Please design the soft strip that touches furniture first when our cleaning robot bumps into it. It must not mark paint or skirting boards.

It lies in a groove round the front of a hard plastic bumper. The groove is 0.5 mm deep and runs from 33.5 to 46.5 mm above the floor. It follows an outline of 300 mm arcs joined by 129 mm corner arcs, 330 mm across. The bumper's side, and the groove's floor with it, leans inward by 0.6 degrees as it rises. Both ends lie about 21 mm ahead of the robot's middle, lean back by 0.16 mm per mm of height and have 2.5 mm corners. Above the groove is a hard, glossy window, flush with the bumper, which must not touch a flat wall.

The robot weighs up to 4.25 kg and arrives at 0.26 m/s, many times an hour. Wet floors, detergent, daylight. We need 20,000 a year.

EPDM stands water, detergent and daylight, and at about 60 Shore A it is soft enough for painted wood. Ordinary EPDM is filled with carbon black, though, which rubs off on paint. The strip must be ordered in a non-marking, non-staining grade, filled with silica or clay and coloured with pigment. An extruded strip could be cut to length, and it would bend round the 129 mm corners with a strain of only 0.6%. But its square ends would have to be punched to shape, and a straight strip is easily stretched as it is laid, and then creeps back from its ends. Moulded to the outline, the strip lies in its groove without strain and its ends are finished.

It is 1.65 mm thick. About 0.45 mm sits in the groove, which leaves 0.05 mm for adhesive, and 1.2 mm stands proud, so a flat wall meets rubber before the window. The height is 12.6 mm, with 0.2 mm free above and below.

The ends follow the groove's lean with 2.3 mm corners, because a sharp corner is where a bonded strip starts to peel.

CAD program (CadQuery, mm):

```python
"""Buffer strip."""

from math import atan2, cos, degrees, hypot, radians, sin, sqrt, tan
import cadquery as cq

DRAFT = 0.6
HALF, SIDE_R, CORNER_AT = 165, 300, 33
CORNER_R = SIDE_R - hypot(SIDE_R - HALF + CORNER_AT, CORNER_AT)
SEAM = 30
TOP = 90
BUMPER_SEAM = 31
BUMPER_LEAN = 0.16
STRIP_Z = (33.5, 46.5)
WINDOW_END = 22.5


def polar(r, angle):
    return r * cos(radians(angle)), r * sin(radians(angle))


def lean(height):
    return height * tan(radians(DRAFT))


def outline_arcs():
    """Centre, radius, first and last angle of each of the eight arcs."""
    turn = degrees(atan2(CORNER_AT, SIDE_R - HALF + CORNER_AT))
    for quarter in range(0, 360, 90):
        yield polar(HALF - SIDE_R, quarter), SIDE_R, quarter - turn, quarter + turn
        yield polar(CORNER_AT * sqrt(2), quarter + 45), CORNER_R, quarter + turn, quarter + 90 - turn


def band(*rows):
    """A ring round the outline with the closed profile (inset, z)."""
    ring = cq.Workplane()
    for centre, r, a0, a1 in outline_arcs():
        out_x, out_y = polar(1, a0)
        section = cq.Plane(origin=(*centre, 0), xDir=(out_x, out_y, 0), normal=(out_y, -out_x, 0))
        piece = (
            cq.Workplane(section)
            .polyline([(r - inset, z) for inset, z in rows])
            .close()
            .revolve(a1 - a0, (0, 0), (0, 1))
        )
        ring = ring.union(piece) if ring.solids().size() else piece
    return ring


def ahead_of(x, z0=0, z1=100, r=0):
    """What lies ahead of a line that leans like the bumper's ends."""
    at = lambda z: x - BUMPER_LEAN * (z - BUMPER_SEAM)
    body = (
        cq.Workplane("XZ")
        .polyline([(at(z0), z0), (200, z0), (200, z1), (at(z1), z1)])
        .close()
        .extrude(200, both=True)
    )
    return body.faces("<X").edges("|Y").fillet(r) if r else body


def rind(outer, inner, z0=BUMPER_SEAM, z1=TOP):
    """The layer of the bumper's side between two depths."""
    a, b = lean(z0 - SEAM), lean(z1 - SEAM)
    return band((outer + a, z0), (inner + a, z0), (inner + b, z1), (outer + b, z1))


def make_buffer_strip():
    window = ahead_of(WINDOW_END + 0.2, STRIP_Z[0] + 0.2, STRIP_Z[1] - 0.2, 2.3)
    return rind(-1.2, 0.45).intersect(window)


result = make_buffer_strip()
```
